Pushed by hand between two leather-lined faces at one end of a rocking clamp, this loose piece spreads them and so shuts the other end on a ring. The linings of either end run from 60 to 76 mm from the pivot's axis, 29 mm wide at the inner end and 25 mm at the tips; one end has 8 mm corners there. With the thickest work the gap between them is 11.2 mm at the inner end and 13.7 mm at the tips; with the thinnest it is 15.2 and 18.6 mm. A 50 N push must spread them with at least 44 N, and the piece must stay put when let go, under filing shake, yet come out by hand. Friction on the leather is about 0.4. Forced in, it is squeezed with 380 N. It must keep 6 mm clear of the pivot's axis. The yearly need is 20,000.

The taper settles everything else. At 5° a face, 50 N of push spreads the linings with 50 / (2 tan 26.8°) = 50 N, and the piece locks itself at any friction above 0.09.

It is beech, routed from a block with the grain lengthwise and left bare, since a finish would change its hold on the leather. The body grows to 20.8 mm at the butt, and the length is 71 mm. With the thinnest work the tip stops about 23 mm from the pivot, and some 19 mm still stands outside the linings to take hold of.

The last 8 mm narrow from 10 to 5 mm, so that the nose finds the gap easily. This part is steeper and holds with less to spare, but even the thickest work brings the main taper to bear.

A width of 24 mm stays inside the linings, except where their tip corners are rounded. The long edges have 2 mm chamfers, which spare the leather and the fingers and leave 20 mm of bearing face.

The part in OpenSCAD (millimetres):

```openscad
// Wedge.

$fn = 96;

WEDGE_L = 68.5;           // without the curve of its butt
WEDGE_W = 24;
WEDGE_ANGLE = 5;          // of each face
BUTT_T = 20.8;
BUTT_R = 20;
NOSE_L = 8;               // a lead-in between the pads, flat enough to hold on leather
NOSE_T = 5;
WEDGE_CHAMFER = 2;

eps = 0.01;

// The point of the wedge's +x face at y from its tip.
function wedge_side(y) = [BUTT_T / 2 - (WEDGE_L - y) * tan(WEDGE_ANGLE), y];

tip_x = wedge_side(0)[0];
butt_y = WEDGE_L + BUTT_R - sqrt(pow(BUTT_R, 2) - pow(BUTT_T / 2, 2));
butt_angle = asin(BUTT_T / 2 / BUTT_R);   // half the arc of the butt
butt_steps = $fn / 4;

module profile() {
    nose = wedge_side(NOSE_L);
    butt = [
        for (i = [0 : butt_steps])
            let (a = butt_angle * (1 - 2 * i / butt_steps))
            [BUTT_R * sin(a), butt_y - BUTT_R + BUTT_R * cos(a)]
    ];
    polygon(concat(
        [[NOSE_T / 2, 0], nose],
        butt,
        [[-nose[0], nose[1]], [-NOSE_T / 2, 0]]
    ));
}

// Cuts the long edge at +x, +z.
module edge_chamfer() {
    c = WEDGE_CHAMFER + eps;
    translate([tip_x, 0, WEDGE_W / 2])
        rotate([0, 0, -WEDGE_ANGLE])
            rotate([90, 0, 0])
                linear_extrude(height = 3 * WEDGE_L, center = true)
                    polygon([[-c, eps], [eps, -c], [eps, eps]]);
}

module wedge() {
    difference() {
        linear_extrude(height = WEDGE_W, center = true)
            profile();
        for (x = [0, 1], z = [0, 1])
            mirror([x, 0, 0])
                mirror([0, 0, z])
                    edge_chamfer();
    }
}

wedge();
```
